We need 100,000 a year of the part that closes a model-aircraft servo from below and keeps dust off its circuit board. Heights run from its own underside: at 4 mm it meets a case 23 x 12.2 mm outside, whose lip reaches down 0.6 mm, set 0.5 mm in from the edge, and four 1.2 mm screws, with heads 1.8 mm across and 0.5 mm high, must pass up into the case on a 19.8 x 9 mm rectangle about the middle. The board, 20.4 x 9.6 x 0.8 mm, has its underside at 2.6, parts up to 1.3 mm high beneath it, free long edges and 1.8 mm radius notches round the screws; a ribbon of three 1.1 mm wires leaves at one end, where the case has a notch 3.6 mm wide, cut through the lip and 0.45 mm high above the seam, and people pull on it.

A shallow tray is enough, moulded in PA6-GF30 with everything open upward or downward, so the mould has no slides. The floor is 1 mm thick, which leaves 1.6 mm below the board for its 1.3 mm parts.

The four screw posts have a radius of 1.55 mm and stand in the board's notches with 0.25 mm of play, so they locate it too. Six ledges end 0.15 mm under its long edges and keep it from dropping. The screw heads sit in recesses 0.7 mm deep, so none stands proud.

A 0.45 mm skirt goes outside the case's lip and makes a step in the dust's path. At the lead's end I cut a notch 0.45 mm deep. With the case's half it leaves 0.9 mm for 1.1 mm wires, but that squeeze doesn't take a hand's pull. The skirt nips the ribbon over only 0.45 mm: with insulation of about 20 MPa modulus that presses each wire with 1 N, and at a friction of 0.5 on both faces the three slip at about 3 N, where a hand easily pulls 10 N. So the assembly gets a bead of adhesive that bonds to the insulation, round all three wires and onto the board, over the last 1.5 mm before the board's end; its 12 mm² hold another 12 N at 1 MPa, which is enough even without the squeeze. The ribbon lies on the board's upper side, which is out of reach once the board is in the case, so the bead is laid and sets before that, clear of the notches for the posts. I ask the board's designer to keep the solder joints and the bare wire ends out of those 1.5 mm.

The part in CadQuery (millimetres):

```python
"""Bottom cover."""

import math
import cadquery as cq

CASE_L, CASE_W, CORNER_R = 23, 12.2, 1  # at the lower seam, where it is widest
CASE_Y = -5.4  # middle of the case
DRAFT = 0.5
WALL = 1
LOW_SEAM = 4
TAB_EDGE_R = 0.3
LIP_H = 0.6
SKIRT = 0.45
INNER_R = 0.3
RIB = 0.8
NOTCH_W, NOTCH_H = 3.6, 0.9  # way out for the lead; it squeezes the ribbon, and a bead of adhesive on the board takes the pull
SCREW_CLEAR = 1.35
SCREW_SINK_D = 2
SCREW_SINK = 0.7
SCREW_X = 4.5
SCREW_Y = 9.9
COVER_POST_R = 1.55
SCREWS = [(i * SCREW_X, CASE_Y + j * SCREW_Y) for j in (1, -1) for i in (1, -1)]
MODULE = 0.3
PAIR_TEETH = 39
CENTRES = MODULE * PAIR_TEETH / 2
MOTOR_Y = -2 * CENTRES
PLAY = 0.05
MOTOR_FLATS = 8
PARTITION_Y = MOTOR_Y + MOTOR_FLATS / 2 + PLAY
BOARD_T = 0.8
BOARD_PLAY = 0.15
BOARD_TOP = LOW_SEAM - LIP_H
BOARD_Z = BOARD_TOP - BOARD_T
LEDGE_X, LEDGE_YS = 4.15, (2.5, PARTITION_Y + RIB / 2)  # ribs that trap the board's long edges


def case_plan(z, inset=0, length=CASE_L):
    """The case's outline at height z, drafted both ways from the lower seam."""
    inset += abs(z - LOW_SEAM) * math.tan(math.radians(DRAFT))
    outline = (
        cq.Sketch()
        .rect(CASE_W - 2 * inset, length - 2 * inset)
        .vertices()
        .fillet(max(CORNER_R - inset, INNER_R))
        .reset()
    )
    return cq.Workplane("XY", origin=(0, CASE_Y, z)).placeSketch(outline)


cover = case_plan(LOW_SEAM).extrude(-LOW_SEAM, taper=DRAFT)
cover = cover.faces("<Z").edges().fillet(TAB_EDGE_R)
cover = cover.cut(case_plan(LOW_SEAM, SKIRT).extrude(-LIP_H))
cover = cover.cut(case_plan(BOARD_TOP, WALL).extrude(WALL - BOARD_TOP, taper=DRAFT))

# Screw posts, which also locate the board, and its ledges
posts = (
    cq.Workplane("XY", origin=(0, 0, WALL))
    .pushPoints(SCREWS)
    .circle(COVER_POST_R)
    .extrude(BOARD_TOP - WALL)
    .intersect(case_plan(0, SKIRT).extrude(LOW_SEAM))
)
ledges = (
    cq.Workplane("XY", origin=(0, 0, WALL))
    .pushPoints([(i * (LEDGE_X + RIB / 2), y) for i in (1, -1) for y in (LEDGE_YS[0] - WALL, LEDGE_YS[1], MOTOR_Y + WALL / 2)])
    .rect(RIB + WALL / 2, RIB)
    .extrude(BOARD_Z - BOARD_PLAY - WALL, taper=DRAFT)
)
cover = cover.union(posts).union(ledges)

cover = (
    cover.faces("<Z")
    .workplane(origin=(0, CASE_Y, 0))
    .rarray(2 * SCREW_X, 2 * SCREW_Y, 2, 2)
    .cboreHole(SCREW_CLEAR, SCREW_SINK_D, SCREW_SINK)
)
cover = cover.cut(
    cq.Workplane("XY", origin=(0, CASE_Y + CASE_L / 2, LOW_SEAM)).box(NOTCH_W, 3 * WALL, NOTCH_H)
)

result = cover
```
